A glass pane in the lid of a vacuum chamber needs a frame that holds it down from above. Under vacuum the air presses the pane onto the lid; the frame holds it the rest of the time, also with the lid tilted open by 36°. Positions are from the pane's middle, on the lid's upper face.

- The toughened pane is 230 × 214 × 8 mm and weighs 1 kg. Its lower face is level with the lid's upper one, and it needs 1.5 play all round.
- A rubber gasket, 2 thick, lies on the glass and should be squeezed to 1.6, no further, however hard the screws are tightened. Another like it lies under the glass, in a rebate of the lid 1.6 deep, and is squeezed with it.
- The view of 216 × 200 stays free.
- The lid has M4 threads, 7.5 deep, at (±123, 0 and ±75) and at (0 and ±80, ±115).
- The lid's front edge is 129 from the middle.
- Hands and wiping cloths pass over it.
- We need 100 a year.

The glass must be held evenly and never clamped hard. The frame therefore stands on the lid itself, and its rebate sets the squeeze: 8 mm of pane and 1.6 of gasket make it 9.6 deep. Tightening the screws further doesn't load the glass.

It is milled in one piece from 6061 plate and anodised. One piece has no corner joints and presses the gasket in one plane.

- At 12 mm thick it leaves a lip of 2.4 over the pane's edge. That is enough, as the lip only squeezes the two gaskets and holds 1 kg of glass; vacuum pulls the pane away from it.
- The rebate is 233 × 217, the pane with its play.
- Outside it measures 258 × 242, which gives a solid rim 12.5 wide for the screws and stays 8 mm behind the lid's front edge.
- Twelve counterbores, 6 deep, sink the M4 heads 2 mm below the surface, clear of hands and cloths. M4 × 12 screws then reach 6 mm into the lid.
- The upper edges have a chamfer of 0.5: outside, round the view and at the counterbores. Left sharp, they can cut hands and catch cloths. Between the counterbores and the outer edge, 1 mm of the upper face stays flat.

The part in build123d (millimetres):

```python
"""Window frame."""

from build123d import *

UP = (0, 0, 1)
DOWN = (0, 0, -1)
RIGHT = (1, 0, 0)
BACK = (0, 1, 0)
SIDES = (1, -1)  # right, left
CLEARANCE = {3: 3.4, 4: 4.5, 5: 5.5, 6: 6.6, 8: 9}
COUNTERBORE = {3: 6.5, 4: 8, 5: 10, 6: 11, 8: 15}
WINDOW_W = 216
WINDOW_D = 200
WINDOW_R = 5
PANE_T = 8
PANE_LAP = 7
PANE_PLAY = 1.5
GASKET_SQUEEZED = 1.6
REBATE = WINDOW_W + 2 * (PANE_LAP + PANE_PLAY), WINDOW_D + 2 * (PANE_LAP + PANE_PLAY), WINDOW_R + PANE_PLAY
FRAME_RIM, FRAME_T, FRAME_SINK = 21, 12, 6
EDGE = 0.5
FRAME_SCREWS = [(s * (WINDOW_W / 2 + 15), y) for s in SIDES for y in (-75, 0, 75)]
FRAME_SCREWS += [(x, s * (WINDOW_D / 2 + 15)) for s in SIDES for x in (-80, 0, 80)]
ON_BASE = (Align.CENTER, Align.CENTER, Align.MIN)


def facing(at, way, x=None):
    """A place at a point, with its z along a way."""
    return Plane(at, x_dir=x or (BACK if abs(way[0]) > 0.9 else RIGHT), z_dir=way).location


def holes(points, way, d, depth):
    with Locations(*[facing(at, way) for at in points]):
        Cylinder(d / 2, depth, align=ON_BASE, mode=Mode.SUBTRACT)


def counterbored(points, way, d, thickness, sink, seat=None):
    holes(points, way, CLEARANCE[d], thickness)
    holes(points, way, seat or COUNTERBORE[d], sink)


def rounded(place, w, h, r):
    with BuildSketch() as sketch:
        if 2 * r < min(w, h):
            RectangleRounded(w, h, r)
        else:
            SlotOverall(max(w, h), min(w, h), rotation=90 * (h > w))
    return place * sketch.sketch


def pad(at, way, w, h, r, length, mode=Mode.ADD):
    """A rounded rectangle or slot, extruded along a way."""
    extrude(rounded(facing(at, way), w, h, r), length, dir=way, mode=mode)


with BuildPart() as part:
    pad((0, 0, 0), UP, WINDOW_W + 2 * FRAME_RIM, WINDOW_D + 2 * FRAME_RIM, WINDOW_R, FRAME_T)
    pad((0, 0, 0), UP, WINDOW_W, WINDOW_D, WINDOW_R, FRAME_T, Mode.SUBTRACT)
    pad((0, 0, 0), UP, *REBATE, PANE_T + GASKET_SQUEEZED, Mode.SUBTRACT)
    counterbored([(x, y, FRAME_T) for x, y in FRAME_SCREWS], DOWN, 4, FRAME_T, FRAME_SINK)
    chamfer(part.edges().group_by(Axis.Z)[-1], EDGE)  # hands and cloths pass over the upper edges

result = part.part
```
